A small screw press has an 8 mm stainless rod hanging from its moving platen. This part sits on the rod and works two roller-lever microswitches, one at home and one for overrun at the top.
- Both rollers stand on the same side of the rod. Free, they reach to 5.6 mm from its axis; pressed, they should be held at 8 mm.
- Heights are from the home roller's centre. The top roller is at 37.
- The rod rises 29 mm from home, which must not trip the top switch. It can also run 4.5 mm below home, and the home switch must stay pressed all that way.
- The user sets the home height by moving this part along the rod, reaching in from behind.
- Room: 10 mm from the rod's axis; a gear case at height 44.5.
- It works inside a closed cabinet in dry argon.
- Yearly need: 300.

One collar can serve both switches if it has a ramp at each end, because the home roller meets it from below and the top roller from above. The ends are 10 mm across, so they pass inside the free rollers, which stand 5.6 from the axis. Cones 5 mm long then push the rollers out to the 16 mm land.

The land is 6 mm long. That covers the 4.5 mm the rod can run below home, so the home switch does not let go before the hard stop.

The bore of 8.1 slides on the 8 mm rod, and an M4 set screw fixes the height anywhere along it. The screw goes through the land, where the wall is 3.95 mm; at the ends it is only 0.95. It faces the rear, away from the rollers.

Brass turns quickly from bar, slides on the stainless rod without seizing and needs no coating in a dry cabinet.

CAD program (FreeCAD, mm):

```python
"""Trip dog.

The origin is the middle of the dog, 2.5 above the home roller's centre when the rod is at home; z is up, +y to the rear.
"""

import FreeCAD as App
import Part
from FreeCAD import Vector

ROD_D = 8
DOG_D = 16
DOG_NOSE_D = 10
DOG_BORE = ROD_D + 0.1
DOG_L = 16
DOG_LAND = 6


def half_section(*points):
    """The outline (radius, z) of a turned piece."""
    corners = [Vector(r, 0, z) for r, z in points]
    return Part.Face(Part.makePolygon(corners + corners[:1]))


bore, nose = DOG_BORE / 2, DOG_NOSE_D / 2
section = half_section(
    (bore, -DOG_L / 2),
    (nose, -DOG_L / 2),
    (DOG_D / 2, -DOG_LAND / 2),
    (DOG_D / 2, DOG_LAND / 2),
    (nose, DOG_L / 2),
    (bore, DOG_L / 2),
)
dog = section.revolve(Vector(0, 0, 0), Vector(0, 0, 1), 360)
dog = dog.cut(Part.makeCylinder(4 / 2, DOG_D, Vector(0, 0, 0), Vector(0, 1, 0)))

result = dog
Part.show(result)
```
